A HEPA cell in an air shower is pressed onto its gasket by two clamp strips, each drawn down at both ends by an M4 screw. Your part anchors one such screw on the cell's holder, and must also stop the strip before the gasket is crushed.

Heights are from the back of the holder.

- The holder's outer wall is flat, 1.2 thick, and 40 high above the cell, 70 below it. One part has to suit both.
- The screw's axis is parallel to the wall, 16 outside it.
- With the gasket rightly squeezed, the strip's underside is at 74.2. It may travel 2 further, then must land on you.
- Screwed right down, the gasket pushes back with an estimated 1800 N, shared by four screws: 450 N each.

It sits in filtered air and is wiped with isopropanol. We need 1920 a year.

An angle does both jobs: its leg is welded to the holder's wall, and its top takes the screw and stops the strip. The top lies at 72.2, which is the strip's working height less the 2 of travel.

The leg is 60 long, so it reaches down to 12.2. On the 40 wall that leaves about 28 of overlap to weld, and the same piece fits the 70 wall.

It is 304, 4 thick and 22 wide, laser cut, folded to an inside radius of 5 and passivated after welding. The screw pulls 14 from the middle of the leg: 450 x 14 / (22 x 4² / 6) = 107 MPa, against a yield of 205. At 3 thick it would be 450 x 14.5 / (22 x 3² / 6) = 198, with nothing left over.

Four millimetres also give the M4 thread one diameter of length, so no nut is needed. The top runs 11 past the screw's axis, half the part's width.

The model, in FreeCAD:

```python
"""Clamp lug. The filter clamp bears on the cell and is drawn toward this lug's top, on z = 0, which stops it before the gasket is crushed."""

import math
import FreeCAD as App
import Part
from FreeCAD import Vector

CLAMP_LUG_W = 22
CLAMP_LUG_H = 60
CLAMP_LUG_T = 4
CLAMP_SCREW_OUT = 16

CLAMP_THREAD = Vector(0, CLAMP_SCREW_OUT, 0)

# Section of a bent sheet, drawn in y and z, that runs along x
x = -CLAMP_LUG_W / 2
end = CLAMP_SCREW_OUT + CLAMP_LUG_W / 2
inside = 5
outside = inside + CLAMP_LUG_T
centre = Vector(x, outside, -outside)
diagonal = Vector(0, -math.sqrt(0.5), math.sqrt(0.5))

top_end = Vector(x, end, 0)
top_bend = Vector(x, outside, 0)
back_bend = Vector(x, 0, -outside)
back_foot = Vector(x, 0, -CLAMP_LUG_H)
front_foot = Vector(x, CLAMP_LUG_T, -CLAMP_LUG_H)
front_bend = Vector(x, CLAMP_LUG_T, -outside)
under_bend = Vector(x, outside, -CLAMP_LUG_T)
under_end = Vector(x, end, -CLAMP_LUG_T)

section = Part.Wire([
    Part.LineSegment(top_end, top_bend).toShape(),
    Part.Arc(top_bend, centre + diagonal * outside, back_bend).toShape(),
    Part.LineSegment(back_bend, back_foot).toShape(),
    Part.LineSegment(back_foot, front_foot).toShape(),
    Part.LineSegment(front_foot, front_bend).toShape(),
    Part.Arc(front_bend, centre + diagonal * inside, under_bend).toShape(),
    Part.LineSegment(under_bend, under_end).toShape(),
    Part.LineSegment(under_end, top_end).toShape(),
])
piece = Part.Face(section).extrude(Vector(CLAMP_LUG_W, 0, 0))

hole = Part.makeCylinder(4 / 2, CLAMP_LUG_T, CLAMP_THREAD, Vector(0, 0, -1))
result = piece.cut(hole)
Part.show(result)
```
